A writing head of 0.6 kg rolls along this cross-member of a pen plotter, between two end plates whose inner faces are 416 mm apart. Measured from the member's axis, the head's 90° V-wheels (15.2 mm across, 5.8 mm flat tip) have axles 15.85 mm above and below; a 6 mm drive belt lies along the top beneath 5 mm wide rollers that reach down to 7.25 mm, and is pinched by M4 nuts for a size 6 slot. Each end plate is 3 mm thick and takes one M5 screw on the axis, four 1.1 mm wires must run from end to end out of the head's way, people lift the machine here with 50 N, and 2,000 are needed a year.

The head's line depends on this piece staying straight and light. A 20 x 20 V-slot profile in 6063-T6 gives wheel tracks above and below, a channel for the belt and a free side slot for the wires.

With I = 6,900 mm⁴, the head at mid-span bends it 5.9 x 416³ / (48 x 70,000 x 6,900) = 0.02 mm. Lifting with 50 N there gives 50 x 416 / 4 / 690 = 7.5 MPa. A bigger section would only add moving mass.

It is sawn to 416 mm. The profile's 4.2 mm core hole is the tapping size for M5, so each end needs only a 12 mm deep thread and no drilling. An M5 x 12 screw through the 3 mm plate engages 9 mm of it. The beam is anodised black.

CAD program (build123d, mm):

```python
"""Beam."""

from build123d import *

BED_L = 374
PROFILE, PROFILE_R, CORE_HOLE = 20, 1.5, 4.2
SLOT_MOUTH, SLOT_THROAT, SLOT_LIP, SLOT_W, SLOT_FLOOR, SLOT_DEPTH = 9.2, 6.4, 1.8, 11, 6.3, 5.8
RAIL_Y = (BED_L + PROFILE) / 2
WHEEL_W = 9
SPACER_L = 6.5
PLATE_IN = WHEEL_W / 2 + SPACER_L
BEAM_L = 2 * (RAIL_Y + PLATE_IN)
BEAM_TAP = 12
HIGH = (Align.CENTER, Align.CENTER, Align.MAX)


def slot_corners():
    """One slot of the profile, opening toward +y."""
    top = PROFILE / 2
    half = [(SLOT_MOUTH / 2, top), (SLOT_THROAT / 2, top - (SLOT_MOUTH - SLOT_THROAT) / 2), (SLOT_THROAT / 2, top - SLOT_LIP), (SLOT_W / 2, top - SLOT_LIP),
            (SLOT_W / 2, top - SLOT_DEPTH + (SLOT_W - SLOT_FLOOR) / 2), (SLOT_FLOOR / 2, top - SLOT_DEPTH)]
    return [(-x, y) for x, y in half] + half[::-1]


def profile_section():
    with BuildSketch() as section:
        RectangleRounded(PROFILE, PROFILE, PROFILE_R)
        with PolarLocations(0, 4):
            Polygon(*slot_corners(), align=None, mode=Mode.SUBTRACT)
        Circle(CORE_HOLE / 2, mode=Mode.SUBTRACT)
    return section.sketch


with BuildPart() as beam:
    extrude(profile_section(), amount=BEAM_L / 2, both=True)
    with Locations(Pos(0, 0, BEAM_L / 2), Pos(0, 0, -BEAM_L / 2) * Rot(180, 0, 0)):
        Cylinder(5 / 2, BEAM_TAP, align=HIGH, mode=Mode.SUBTRACT)  # M5 in the core hole

result = beam.part
```
